- Covers a belt pulley on the outside of a welding positioner, within reach of people.
- Datum: the pulley shaft's axis, which runs level from front to rear, and the belt's middle plane.
- The machine's flat side plate is 46 mm from the axis. The belt comes out through a window in it, 40 mm wide and 124 mm high, centred on the datum.
- Pulley: 86.6 mm in diameter, from 10 mm in front of the belt's plane to 28 mm behind. The shaft ends 30 mm behind.
- The 25 mm shaft leaves toward the front; its bearing block begins 57 mm in front with its foot and 62.5 mm with its body, and fills the space between shaft and plate. The block's pad, 9.5 mm thick on the plate, begins 55 mm in front.
- To the rear, 107 mm are free.
- Up to 2,500 rpm. It must come off for a belt change with the shaft in place.
- Sparks and knocks. 60 a year.

The guard has to lift straight off the side plate, past a shaft that stays. So it is a tray, open toward the plate, with a notch in its front wall that is open on the same side. The notch is 34 mm wide and leaves 4.5 mm on each side of the shaft. Between shaft and plate it leaves 34 by 33.5 mm open, 40 mm in front of the pulley. The bearing block stands at most 12 mm in front of this opening, so a finger has no room to turn in.

The tray is 115 mm wide, 162 mm high and 125 mm deep. That covers the whole window, stays 4.5 mm clear of the bearing block's pad and leaves 34 mm outside the pulley.

It is folded from 1.9 mm S235 sheet, which withstands sparks and knocks better than plastic. The top and bottom walls end in 24 mm tabs with 7.5 mm holes for M6 screws, so two screws free it. The front and rear walls stop 1 mm short of the plate; only the tabs bear, and the guard does not rock. One flat blank gives it all.

The part in CadQuery (millimetres):

```python
"""Belt guard. The origin is the middle of its outer face; +x points to the front, +y up and +z to the side plate.
The shaft's axis lies at y = -7.3, z = 79, and the belt's middle plane at x = 7."""

import cadquery as cq

SHEET_14GA = 1.9
PLATE_3_8 = 9.53
LOOSE = {6: 7.5, 16: 18.5}  # laser-cut holes over tapped ones
TILT_Z = 877
CHASSIS_X = 405
REDUCER_CENTRES = 60.3
PILLOW_H = 36.5
SIDE_SHAFT_X = CHASSIS_X + PLATE_3_8 + PILLOW_H
SIDE_SHAFT_Z = TILT_Z - REDUCER_CENTRES
GUARD_WIDE, GUARD_HIGH, GUARD_DEEP = 115, 162, 125
GUARD_Z = 824
GUARD_NOTCH = 34
TRAY_R, TRAY_TAB, TRAY_SIDE_GAP = 2, 24, 1
TRAY_BEND = TRAY_R + SHEET_14GA
GUARD_SHAFT_AT = (SIDE_SHAFT_Z - GUARD_Z, CHASSIS_X + GUARD_DEEP - SIDE_SHAFT_X)
GUARD_SCREWS = [(0, side * (GUARD_HIGH / 2 + 14)) for side in (-1, 1)]


def folded_tray(wide, high, deep, screws):
    """Its outer face lies on z = 0, and it bears on the tabs at its two ends."""
    t, wide, high = SHEET_14GA, wide / 2, high / 2
    rim = deep - TRAY_SIDE_GAP
    sides = (
        cq.Workplane("XZ")
        .lineTo(wide - TRAY_BEND, 0)
        .tangentArcPoint((wide, TRAY_BEND), relative=False)
        .lineTo(wide, rim)
        .lineTo(wide - t, rim)
        .lineTo(wide - t, TRAY_BEND)
        .tangentArcPoint((wide - TRAY_BEND, t), relative=False)
        .lineTo(0, t)
        .close()
        .extrude(high - TRAY_BEND, both=True)
        .mirror("YZ", union=True)
    )
    ends = (
        cq.Workplane("YZ")
        .lineTo(high - TRAY_BEND, 0)
        .tangentArcPoint((high, TRAY_BEND), relative=False)
        .lineTo(high, deep - TRAY_BEND)
        .tangentArcPoint((high + TRAY_R, deep - t), relative=False)
        .lineTo(high + TRAY_TAB, deep - t)
        .lineTo(high + TRAY_TAB, deep)
        .lineTo(high + TRAY_R, deep)
        .tangentArcPoint((high - t, deep - TRAY_BEND), relative=False)
        .lineTo(high - t, TRAY_BEND)
        .tangentArcPoint((high - TRAY_BEND, t), relative=False)
        .lineTo(0, t)
        .close()
        .extrude(wide - TRAY_BEND, both=True)
        .mirror("XZ", union=True)
    )
    holes = (
        cq.Workplane("XY", origin=(0, 0, deep))
        .pushPoints(screws)
        .circle(LOOSE[6] / 2)
        .extrude(-t)
    )
    return sides.union(ends).cut(holes)


# the shaft passes through this notch
notch = (
    cq.Workplane("YZ", origin=(GUARD_WIDE / 2, GUARD_SHAFT_AT[0], GUARD_DEEP))
    .slot2D(2 * (GUARD_DEEP - GUARD_SHAFT_AT[1]) + GUARD_NOTCH, GUARD_NOTCH, 90)
    .extrude(-SHEET_14GA)
)
guard = folded_tray(GUARD_WIDE, GUARD_HIGH, GUARD_DEEP, GUARD_SCREWS).cut(notch)

result = guard
```
